- Makes the last two reductions before a robot vacuum's main brush, about 2.1:1 and 1.7:1.
- Datum: a fixed 2 mm steel pin, and the gear's lower face.
- Driver: module 0.5, 21 teeth, profile shift -0.3, 16.25 mm away, from 0 to 3.8 mm high.
- Driven gear: module 0.6, 36 teeth, shift -0.3, 17.1 mm away on the opposite side, from 3.5 to 8.5 mm high. Its hub, 10.5 mm across, runs from there down to -0.5 mm.
- The case leaves 13 mm round the pin, and heights from -0.2 to 9.0 mm.
- About 2,200 rpm. The brush takes 0.042 N m when running and 0.12 N m when hair jams it.
- Closed and greased for life.
- One per machine, 50,000 a year.

The spacings settle the tooth counts. 2 x 16.25 / 0.5 - 21 = 44 teeth face the driver, and 2 x 17.1 / 0.6 - 36 = 21 face the driven gear. Both neighbours are shifted by -0.3, so both rows here have +0.3, which also thickens their roots.

One acetal moulding carries both rows, so no joint between them can slip. The large row is 3 mm thick. Its tips are 11.65 mm from the pin, inside the 13 mm allowed. The driven gear's hub is the tighter limit: 17.1 - 11.65 - 5.25 = 0.2 mm is left there, of which the play on the pin can take 0.08 mm. The small row runs up to 8.7 mm and covers the driven gear's whole 5 mm width.

In a jam the driven gear takes 0.12 / 0.0108 = 11 N, which is 11 / (5 x 0.6 x 0.35) = 10 MPa at the root, well within acetal. The gear runs directly on its pin with a 2.15 mm bore, and the case leaves it 0.5 mm of end play.

The model, in CadQuery:

```python
"""Brush gear."""

import math
import cadquery as cq

SHIFT, BACKLASH = 0.3, 0.1
BRUSH_FAST_STAGE = (0.5, 21, 44)
BRUSH_STAGE = (0.6, 21, 36)
FACE = 3.0
PIN_D = 2.0  # the gears' pins are shut in between case and lid


def cos(angle):
    return math.cos(math.radians(angle))


def tan(angle):
    return math.tan(math.radians(angle))


def gear_outline(module, teeth, shift, turn=0):
    """Involute teeth; one points along turn."""
    pitch = module * teeth / 2
    base, tip, root = pitch * cos(20), pitch + module * (1 + shift), pitch - module * (1.25 - shift)
    start = max(base, root)
    middle_r = (start + tip) / 2

    def involute(r):
        return math.sqrt(max((r / base) ** 2 - 1, 0)) - math.acos(min(base / r, 1))

    def half(r):
        thickness = module * (math.pi / 2 + 2 * shift * tan(20)) - BACKLASH / 2
        return thickness / (2 * pitch) + involute(pitch) - involute(r)

    def at(k, r, side):
        angle = math.radians(turn) + 2 * math.pi * k / teeth + side * half(r)
        return r * math.cos(angle), r * math.sin(angle)

    sketch = cq.Workplane("XY").moveTo(*at(0, root, -1))
    for k in range(teeth):
        if k > 0:
            sketch = sketch.lineTo(*at(k, root, -1))
        if root < base:
            sketch = sketch.lineTo(*at(k, start, -1))
        sketch = (
            sketch.threePointArc(at(k, middle_r, -1), at(k, tip, -1))
            .lineTo(*at(k, tip, 1))
            .threePointArc(at(k, middle_r, 1), at(k, start, 1))
        )
        if root < base:
            sketch = sketch.lineTo(*at(k, root, 1))
    return sketch.close()


def driver_teeth(stage):
    return gear_outline(stage[0], stage[1], SHIFT, 180)


def follower_teeth(stage, shift=-SHIFT):
    return gear_outline(stage[0], stage[2], shift, 180 / stage[2])


BRUSH_GEAR_H = 8.7
top = BRUSH_GEAR_H
wheel = follower_teeth(BRUSH_FAST_STAGE, SHIFT).extrude(FACE)
small = driver_teeth(BRUSH_STAGE).extrude(top - FACE).translate((0, 0, FACE))

gear = wheel.union(small).faces(">Z").workplane().hole(PIN_D + 0.15)

# lead-in chamfer of the pin hole
gear = gear.faces("<Z").edges(cq.selectors.NearestToPointSelector((0, 0, 0))).chamfer(0.3)

result = gear
```
